- Needed: extra lift low in the frame of a subsea vehicle, at least 200 kg net from each unit in seawater, at 3,000 m depth.
- It hangs under three cross beams. Take the middle beam as zero; the others are 1,080 mm ahead and behind.
- Each beam has two M16 rods pointing down, 260 mm apart across the vehicle.
- Room along the vehicle: from 1,340 mm behind to 1,570 mm ahead of the middle beam.
- Room across, from the vehicle's centre plane: 370 to 807 mm. The rods of each beam stand at 480 and 740 mm.
- The beams' undersides are 770 mm above the seabed. Leave 350 mm free under the part.
- In air it must stay on through a 3 g snatch.
- 2 a year.

The pressure at 3,000 m is 30 MPa. Syntactic foam rated at 40 MPa stands that without a shell, and at 450 kg/m³ each cubic metre lifts 575 kg net.

The space is long and plain, so the part is a plain sawn block, 2,660 × 380 × 380 mm. Its 0.38 m³ lifts 220 kg, and it leaves about 390 mm over the seabed.

Six 30 mm holes pass from top to bottom for the rods. They are drilled from both sides, as the block is 380 mm deep, and the two halves of a hole may not quite meet. With 14 mm of play on an M16 rod that does no harm, nor does a rod that hangs slightly out of line.

In air the block weighs about 172 kg. At 3 g the rods carry 0.85 kN each on average, and the front ones about 1.1 kN, as the block's middle lies 200 mm ahead of the middle beam. A steel washer 62 mm across and 8 mm thick spreads that over the foam at about 0.5 MPa. A standard M16 washer won't do: it is 30 mm across, and would slip into the hole and let the block drop.

CAD program (OpenSCAD, mm):

```openscad
// Foam belly. The origin is the middle of its top face, 200 mm ahead of the middle beam and 610 mm from the vehicle's centre plane; x points forward and z up.

$fn = 96;
eps = 0.1;

MID_X = 540;  // the vehicle's four cross beams, ahead of and behind its middle; the block hangs under the rear three
END_X = 1620;
POSTS_X = [-END_X, -MID_X, MID_X, END_X];
TIE_HOLE = 30;
BELLY = [2660, 380, 380];
BELLY_X = -340;
BELLY_BOLTS = [for (i = [0:2], y = [-130, 130]) [POSTS_X[i] - BELLY_X, y]];

module drill(points, diameter, depth) {
    for (p = points)
        translate([p[0], p[1], -depth - eps])
            cylinder(d = diameter, h = depth + 2 * eps);
}

difference() {
    translate([-BELLY[0] / 2, -BELLY[1] / 2, -BELLY[2]])
        cube(BELLY);
    drill(BELLY_BOLTS, TIE_HOLE, BELLY[2]);
}
```
